An oil bladder on a submersible's end cap needs a base that joins the two. Four a year.

Datum: the cap's flat outer face and the bladder's axis. Three oil ports open in the face, each 72 mm from the axis, at -90°, -30° and 80° as seen from inside the hull. The first two hold screwed fittings whose heads are 14 mm across and stand 5 mm proud. Six M5 threads, 13 mm deep, lie on a 76 mm radius, every 60° from 0°.

The bladder is 2 mm rubber with a 194 mm bore. At the cap end it has an inward bead, 3 mm wide and 2 mm high. A 9 mm clamp band squeezes it 8 mm from the face. Struts and plugs leave a radius of 105 mm free.

Oil flows at about 0.55 L/min either way. When the bladder is empty, the sea presses the rubber onto the base at 10 MPa, and it must not be forced into the ports. Mineral oil inside, sea water outside.

The danger is rubber extruding into a port at 10 MPa. So each port ends in a sieve of seven 1.5 mm holes. Over one hole the rubber's shear is 10 × 1.5 / (4 × 2) = 1.9 MPa. The holes total 12.4 mm², so 0.55 L/min passes at about 0.7 m/s.

Acetal stands oil and sea water and can't corrode against the cap. I turn the disc to 194 mm across and 14 mm thick, which gives the clamp a full-width seat. The first 3 mm is stepped down to 190 mm, and the bladder's bead locks behind that step.

Pockets 16 mm across and 7 mm deep clear the fittings' heads and leave 7 mm of material for each sieve. An O-ring groove of 176 mm mean diameter, 3.4 mm wide and 1.9 mm deep, encloses all ports and screws; a 2.5 mm cord is squeezed 24%. Six countersunk M5 screws leave no heads for the rubber to rub on.

The model, in FreeCAD:

```python
"""Bladder base. The empty bladder lies on it under the sea's full pressure: a sieve over each port keeps the rubber out.

z = 0 lies on the cap's face, and z points away from the hull. So y is mirrored against the view from inside the hull: the ports at -90, -30 and 80 degrees lie here at 90, 30 and -80.
"""

import math
import FreeCAD as App
import Part
from FreeCAD import Vector

CLEAR = {3: 3.4, 4: 4.5, 5: 5.5, 6: 6.6, 8: 9}  # ISO 273, medium
SUNK_HEAD = 2.24  # ISO 10642: head over thread diameter
UP = Vector(0, 0, 1)
DOWN = Vector(0, 0, -1)


def polar(radius, *angles, about=(0, 0)):
    return [(about[0] + radius * math.cos(math.radians(a)), about[1] + radius * math.sin(math.radians(a))) for a in angles]


PUMP_ANGLE, SOLENOID_ANGLE, VALVE_R = -90, -30, 72
PUMP, SOLENOID = polar(VALVE_R, PUMP_ANGLE, SOLENOID_ANGLE)
SUCTION_Z = -14
PRESSURE_Z = -30
BLEEDS = [(90, SUCTION_Z, 106), (80, PRESSURE_Z, VALVE_R)]  # bleed passages in the cap: angle, level, inner radius; only the second opens under the base
BLADDER_BLEED = polar(VALVE_R, BLEEDS[1][0])[0]
FACE_GROOVE_W = 3.4
FACE_GROOVE_H = 1.9
BASE_D, BASE_T, BASE_SEAL_D, BASE_SCREWS = 194, 14, 176, polar(76, 0, 60, 120, 180, 240, 300)
BASE_POCKET_D, BASE_POCKET_H, SIEVE_D, SIEVE = 16, 7, 1.5, [(0, 0), *polar(5, 0, 60, 120, 180, 240, 300)]
BEAD_H = 2
BEAD_W = 3


def level(spots, z):
    return [Vector(x, y, z) for x, y in spots]


def drill(mouths, way, d, depth):
    return [Part.makeCylinder(d / 2, depth, mouth, way) for mouth in mouths]


def sink(mouths, way, d, across):
    return [Part.makeCone(across / 2, d / 2, (across - d) / 2, mouth, way) for mouth in mouths]


def countersunk(mouths, way, size, depth):
    holes = drill(mouths, way, CLEAR[size], depth)
    heads = sink(mouths, way, CLEAR[size], SUNK_HEAD * size)
    return [hole.fuse(head) for hole, head in zip(holes, heads)]


def moved(spots, origin):
    """A pattern set on another origin."""
    return [(origin[0] + x, origin[1] + y) for x, y in spots]


neck = BASE_D - 2 * BEAD_H
base = Part.makeCylinder(neck / 2, BEAD_W).multiFuse([
    Part.makeCylinder(BASE_D / 2, BASE_T - 1 - BEAD_W, Vector(0, 0, BEAD_W)),
    Part.makeCone(BASE_D / 2, BASE_D / 2 - 1, 1, Vector(0, 0, BASE_T - 1)),
]).removeSplitter()

groove = Part.makeCylinder((BASE_SEAL_D + FACE_GROOVE_W) / 2, FACE_GROOVE_H).cut(
    Part.makeCylinder((BASE_SEAL_D - FACE_GROOVE_W) / 2, FACE_GROOVE_H))
base = base.cut(groove)

for port in [(x, -y) for x, y in (PUMP, SOLENOID, BLADDER_BLEED)]:
    base = base.cut(drill(level([port], 0), UP, BASE_POCKET_D, BASE_POCKET_H))
    base = base.cut(drill(level(moved(SIEVE, port), 0), UP, SIEVE_D, BASE_T))
base = base.cut(countersunk(level(BASE_SCREWS, BASE_T), DOWN, 5, BASE_T))

result = base
Part.show(result)
```
